Please design the bar that warms twelve 2 ml tubes of DNA extract, some with only 60 µl. It must reach 100 °C in 15 minutes from a 45 W foil; 120 °C at most.

Datum: the bar's underside at mid-row. Tubes stand at 15 mm pitch with their tips exactly 1.2 mm up: a sleeve stops 0.9 mm above their inside floors. They are 10.5 mm in diameter near the tip and 10.6 mm 17 mm higher, with a 5 mm end radius, and drop in by hand.

Below are a 2 mm frame with a 13 x 174 mm window and a 1.5 mm tray, both with holes 91.5 mm either way. The foil, 12 x 172 mm, is bonded underneath; a 2 mm probe rises 8 mm through its centre. Reagent wells pass 9.3 mm from the centreline; a rack lies 26 mm up. 1,200 a year.

With only 60 µl in a tube, all the liquid lies in the rounded tip, so the heat must arrive there. Each tube gets a cup with a 5 mm bottom radius like its own, 11 mm in diameter and 16.8 mm deep. The tip stands on 1.2 mm of metal directly above the foil, which also sets the height that the sleeve relies on.

About 0.2 mm a side and a 0.8 mm chamfer let the tubes drop in.

I mill the bar from 6061 aluminium, which spreads the heat along the row. It is 16 mm wide: 2.5 mm of wall beside each cup, and 1.3 mm of air to the reagent wells. At 191 x 18 mm it weighs about 100 g, so heating the metal by 80 K takes 100 x 0.9 x 80 / 45 = 160 s before losses.

The probe's bore fits between the two middle cups. M3 threads beyond the last cups take screws from below.

CAD program (build123d, mm):

```python
"""Elution bar."""

from build123d import *

TRAY_TOP = 105
ROWS = 12
PITCH = 15
TUBE_TIP = 108.2
CUP_D = 11
CUP_R = 5
PAD_T = 2
BAR_L = 191
ELUTION_BAR = (16, 18)
BAR_Z = TRAY_TOP + PAD_T
LEAD_IN = 0.8
CUP_DEEP = BAR_Z + ELUTION_BAR[1] - TUBE_TIP
BAR_SCREW_Y = BAR_L / 2 - 4
PROBE_D = 2
PROBE_IN = 8
THREAD_PITCH = {3: 0.5, 4: 0.7, 5: 0.8, 6: 1}
DOWN = (0, 0, -1)
RIGHT = (1, 0, 0)
BACK = (0, 1, 0)
SIDES, CUT = (-1, 1), Mode.SUBTRACT
STANDING = (Align.CENTER, Align.CENTER, Align.MIN)


def facing(way, points):
    """A place at each point, with its z along way."""
    return [Plane(p, x_dir=BACK if way[0] else RIGHT, z_dir=way).location for p in points]


FIXED = Location()


def outline(points):
    """A polygon, drawn anticlockwise; a third number rounds that corner."""
    area = sum(a[0] * b[1] - a[1] * b[0] for a, b in zip(points, points[1:] + points[:1]))
    with BuildSketch(mode=Mode.PRIVATE) as sketch:
        Polygon(*[p[:2] for p in points[::1 if area > 0 else -1]], align=None)
        for x, y, radius in (p for p in points if len(p) == 3):
            fillet(sketch.vertices().sort_by_distance((x, y, 0))[0], radius)
    return sketch.face()


def rounds(places, d, start, end, mode=Mode.ADD):
    """A cylinder along the z of each place."""
    with Locations(*[p * Pos(0, 0, (start + end) / 2) for p in places]):
        Cylinder(d / 2, abs(end - start), mode=mode)


def turned(points, mode=Mode.ADD):
    return revolve(Plane.XZ * outline(points), Axis.Z, mode=mode)


def blind_thread(places, d, depth):
    rounds(places, d, 0, -depth, CUT)
    rounds(places, d - THREAD_PITCH[d], 0, -depth - 3 * THREAD_PITCH[d], CUT)


def heater_bar(wide, high):
    Box(wide, BAR_L, high, align=STANDING)
    blind_thread(facing(DOWN, [(0, s * BAR_SCREW_Y, 0) for s in SIDES]), 3, 8)
    rounds([FIXED], PROBE_D + 0.1, 0, PROBE_IN + 0.5, CUT)  # for the sensor, between the two middle cups


def sink(pocket, bar):
    """A pocket for each row, with a chamfered mouth."""
    with Locations((0, 0, bar.part.bounding_box().max.Z)), GridLocations(0, PITCH, 1, ROWS):
        add(pocket, mode=CUT)
    chamfer([edge for mouth in bar.faces().sort_by(Axis.Z)[-1].inner_wires() for edge in mouth.edges()], LEAD_IN)


with BuildPart() as bar:
    heater_bar(*ELUTION_BAR)
    sink(turned([(0, 0), (CUP_D / 2, 0), (CUP_D / 2, -CUP_DEEP, CUP_R), (0, -CUP_DEEP)], Mode.PRIVATE), bar)

result = bar.part
```
